Each rear corner of our stage's welded steel frame needs a flat seat for an air spring. Measure from the spring's axis.

The hollow corner post is 250 mm square with 10 mm walls. Its top runs from 245 mm in front of the axis to 5 mm behind it, and from 135 mm inboard to 115 mm outboard, so almost half the spring hangs out behind. Two 12 mm ribs, level with the post's top, reach 38 mm out there. The frame's tubes butt against the post's front and inboard faces and stand 25 mm above its top.

The spring is 240 mm in diameter. Its 230 mm square foot plate has four 11 mm holes at ±100 mm both ways. It presses down with at most 18.7 kN.

The left and right corners are mirror images. The room is dry and clean. We need 24 a year.

The spring's axis stands over the post's rear wall, so the seat has to carry half of it as an overhang. I use S235 plate, which welds to the frame. It is cut to 370 x 270 mm and welded on, and only then faced and tapped, because welding pulls a plate out of flat.

It starts at the post's front face, where a tube stands in the way, and ends 125 mm behind the axis, 10 mm past the foot plate. It reaches 135 mm to either side, so it is symmetrical and one plate fits both corners.

The thickness is 15 mm. Suppose the load runs down a ring 215 mm across. Its rear half, 9.35 kN, then acts 215/π - 5 = 63 mm behind the post. That gives 9,350 x 63 / (270 x 15²/6) = 58 MPa without counting the ribs, and S235 yields at 235 MPa.

Four M10 threads go right through at ±100 mm.

The model, in FreeCAD:

```python
"""Rear seat."""

import FreeCAD as App
import Part
from FreeCAD import Vector

FRAME_X, FRAME_Y = 995, 1175  # half sizes over the tubes
CORNER = 250
SEAT_T = 15
REAR_SEAT_NOSE = 125
ISOLATOR_X, ISOLATOR_Y = (880, -990), 1060
ISOLATOR_BOLTS = [(u, v) for u in (-100, 100) for v in (-100, 100)]

x = (FRAME_X - CORNER + ISOLATOR_X[1], REAR_SEAT_NOSE)
y = 2 * (ISOLATOR_Y + CORNER - FRAME_Y)

part = Part.makeBox(x[1] - x[0], y, SEAT_T, Vector(x[0], -y / 2, 0))
part = part.cut([Part.makeCylinder(10 / 2, SEAT_T, Vector(u, v, 0)) for u, v in ISOLATOR_BOLTS])

result = part
Part.show(result)
```
